- Ends the lance that feeds liquid binder into a granulator's bowl, and sends the liquid straight down as a thin jet.
- Datum: the lance's lower end, a tube of 6 mm outside and 4 mm inside diameter, pointing down. The joint must be permanent and leave no gap for product.
- Lance and nozzle are lifted out together for washing. On the way they pass a slot 12 mm wide between two fixed guard bars, with the lance on the slot's centre line.
- Liquid: watery binder from a pump, up to 1 bar.
- Surroundings: wet powder, food contact.
- 30 a year.

This is a small turned part in 316L, worked from both ends and welded to the lance.

- **Jet:** 1 mm in diameter and about 4 mm long. At 1 bar water leaves at up to 14 m/s, and 14 m/s × 0.79 mm² is at most 0.66 l/min. Thicker binders will run slower and have to be tried.
- **Chamber:** 4 mm, the lance's own bore, so there is no step to hold residue. It narrows to the jet over the drill's cone.
- **Joint:** the nozzle ends square, 6 mm outside and 4 mm inside like the lance, and is butt-welded to it right through the 1 mm wall, with argon inside. A V-block holds the two in line for welding. A socket would hold the lance straight by itself, but a weld at its mouth closes only the outside: binder gets in past the lance's end and stays in a gap 0.05 mm wide and 6 mm deep, which can't be washed.
- **Outside:** 6 mm, which leaves 3 mm on each side in the guard's slot. The weld is ground flush, so nothing stands out from the lance to catch under a bar coming out. A nozzle of 10 mm has only 1 mm on each side, and its square upper edge catches if the lance strays by more than that. The tip's edge is broken by 0.5 mm.

The part in FreeCAD (millimetres):

```python
"""Binder nozzle."""

from math import radians, tan

import FreeCAD as App
import Part
from FreeCAD import Vector

LANCE_D = 6
LANCE_BORE = 4
NOZZLE_D, NOZZLE_CHAMBER = 1, 7


def turn(*points):
    """Revolves a half section of (radius, z) about z."""
    corners = [Vector(r, 0, z) for r, z in points]
    face = Part.Face(Part.makePolygon(corners + corners[:1]))
    return face.revolve(Vector(0, 0, 0), Vector(0, 0, 1), 360)


jet, bore, outside = NOZZLE_D / 2, LANCE_BORE / 2, LANCE_D / 2
part = turn(
    (jet, -12),
    (outside - 0.5, -12),
    (outside, -11.5),
    (outside, 0),  # butt-welded to the lance, right through the wall
    (bore, 0),
    (bore, -NOZZLE_CHAMBER),
    (jet, -NOZZLE_CHAMBER - (bore - jet) / tan(radians(59))),
)

result = part
Part.show(result)
```
